This piece connects a vertical stabiliser jack to the end of its leg beam, and the jack must come off for repair. Front legs only: 120 a year.

Origin: the beam's axis, on the outer face of the beam's end flange. That flange is 130 mm wide, 290 mm high, centred on the axis, and 15 mm thick. It has four 17.5 mm holes for M16 bolts, 40 mm to either side of the axis and 122 mm above and below it. Two screw heads, 18 mm across and 12 mm high, stand out of it 13 mm above and below the axis.

The jack's axis is 140 mm from the flange. Three horizontal ribs, 12 mm thick and 106 mm wide, are welded to the jack's barrel at heights of -83, +5 and +93 mm. They end 20 mm short of the flange, and are to be welded to your part. The foot presses up with as much as 25 kN. Rain, mud and concrete splashes are normal.

The space between flange and ribs is 20 mm, and a flat S355 plate of that thickness fills it. It is laser-cut and drilled in a jig, so any jack fits any front leg.

The plate is as wide as the flange, 130 mm, and runs from 140 mm below the beam's axis to 170 mm above it, behind all three ribs. A slot in the middle, 24 mm wide and 50 mm high, clears the two screw heads; at 12 mm high they disappear in the plate's thickness.

Four M16 threads, at ±40 and ±122 mm, take bolts from the beam's side. The foot's moment is 25 kN x 140 mm = 3.5 kN m. Over the 244 mm between upper and lower bolts that makes about 7 kN a bolt, so the joint has plenty in hand, and the full 20 mm is there for thread.

The part in build123d (millimetres):

```python
"""Front jack plate."""

import math
from build123d import *

BEAM_Z = 805
FRONT_STRIP_AT = 5
FRONT_LEG = dict(tail=-260, mouth=380, jack=1105, stroke=300, port=50, strip=FRONT_STRIP_AT, plate=(665, 975), ribs=(722, 810, 898))
FLANGE_W = 130
FLANGE_BOLTS = [(y, z) for y in (-40, 40) for z in (-122, 122)]
JACK_PLATE_T = 20
RAM_SCREWS = [(0, -13), (0, 13)]


def drill(plane, points, d, depth=None):
    """Holes square to the plane: right through, or so deep."""
    with Locations(plane), Locations(*points):
        Hole(d / 2, depth)


leg = FRONT_LEG

low, high = (z - BEAM_Z for z in leg["plate"])
with BuildPart() as plate:
    with BuildSketch(Plane.YZ):
        with Locations((0, (low + high) / 2)):
            RectangleRounded(FLANGE_W, high - low, 10)
        SlotCenterToCenter(math.dist(*RAM_SCREWS), 24, rotation=90, mode=Mode.SUBTRACT)  # room for the two screw heads on the beam's flange
    extrude(amount=JACK_PLATE_T)
    drill(Plane.YZ, FLANGE_BOLTS, 16)

result = plate.part
```
